All supply lines of a welding robot plug in at the back of its base, through this part. It closes a window 196 mm wide, from 23 to 135 mm above the base's underside, in a flat face 238 mm wide that runs from 9 to 145 mm. Six M5 threads surround the window, 109 mm either side of the middle, at heights of 24, 79 and 134 mm. It must hold two heavy connectors (cut-out 35 x 86 mm, flange 43 x 113 mm, four M4 screws on 32 x 103 mm), an M30 welding coupling with a flat 14 mm from its axis and a 38 mm collar, an M16 socket, and two M10 hose unions. Cables hang from it, and the welding plug is locked by twisting. Spatter and dust reach it. Yearly need: 600.

The two connectors are the largest items, so they stand upright 48 mm either side of the middle. The column between them is then free for the welding coupling at 72 mm height, the M16 socket at 116 mm and one hose union at 36 mm. Between the coupling's collar and each connector's flange, 48 - 21.5 - 19 = 7.5 mm remains. The second union sits outside, at 85 mm.

Everything is a hole in a flat sheet, so the plate is laser-cut from S235, 236 x 130 mm. At 4 mm thick it gives the connectors' M4 screws nearly six turns of thread, and they need no nuts inside the box.

The coupling's hole is 30.4 mm with a flat 14.2 mm from its centre. Without the flat, the whole coupling could turn when its plug is twisted home.

CAD program (CadQuery, mm):

```python
"""Connector plate."""

import cadquery as cq

CLEARANCE = {5: 5.5, 10: 11}


def grid(us, vs):
    return [(u, v) for u in us for v in vs]


BOX_X = -262
PLATE, PLATE_T = (236, 130), 4
CONNECTOR_Y = 48
CONNECTOR_Z = 79
CONNECTOR_CUTOUT = (35, 86)
CONNECTOR_SCREWS = grid((-16, 16), (-51.5, 51.5))
WELD_THREAD = (30, 1.5)
WELD_FLAT = 14
FEEDER_THREAD = (16, 1.5)
PLATE_HOLES = grid((-109, 109), (24, 79, 134))
UNION_HOLE = (0, 36)
GAS_HOLE = (85, CONNECTOR_Z)
WELD_HOLE = (0, 72)
FEEDER_HOLE = (0, 116)
CONNECTOR_TAPS = [(side * CONNECTOR_Y + y, CONNECTOR_Z + z) for side in (-1, 1) for y, z in CONNECTOR_SCREWS]

windows = (
    cq.Workplane("YZ", origin=(BOX_X, 0, 0))
    .pushPoints([(-CONNECTOR_Y, CONNECTOR_Z), (CONNECTOR_Y, CONNECTOR_Z)])
    .rect(*CONNECTOR_CUTOUT)
    .extrude(-PLATE_T)
    .edges("|X")
    .fillet(3)
)

# keeps the socket from turning
weld_hole_flat = (
    cq.Workplane("YZ", origin=(BOX_X, 0, 0))
    .moveTo(-10, WELD_HOLE[1] + WELD_FLAT + 0.2)
    .lineTo(10, WELD_HOLE[1] + WELD_FLAT + 0.2)
    .lineTo(10, WELD_HOLE[1] + WELD_FLAT + 3)
    .lineTo(-10, WELD_HOLE[1] + WELD_FLAT + 3)
    .close()
    .extrude(-PLATE_T)
)

plate = (
    cq.Workplane("YZ", origin=(BOX_X, 0, 0))
    .moveTo(0, 79)
    .rect(*PLATE)
    .extrude(-PLATE_T)
    .edges("|X")
    .fillet(6)
    .cut(windows)
    .pushPoints(PLATE_HOLES)
    .hole(CLEARANCE[5])
    .pushPoints(CONNECTOR_TAPS)
    .hole(4)
    .pushPoints([UNION_HOLE, GAS_HOLE])
    .hole(CLEARANCE[10])
    .pushPoints([WELD_HOLE])
    .hole(WELD_THREAD[0] + 0.4)
    .pushPoints([FEEDER_HOLE])
    .hole(FEEDER_THREAD[0] + 0.4)
    .union(weld_hole_flat)
)

result = plate
```
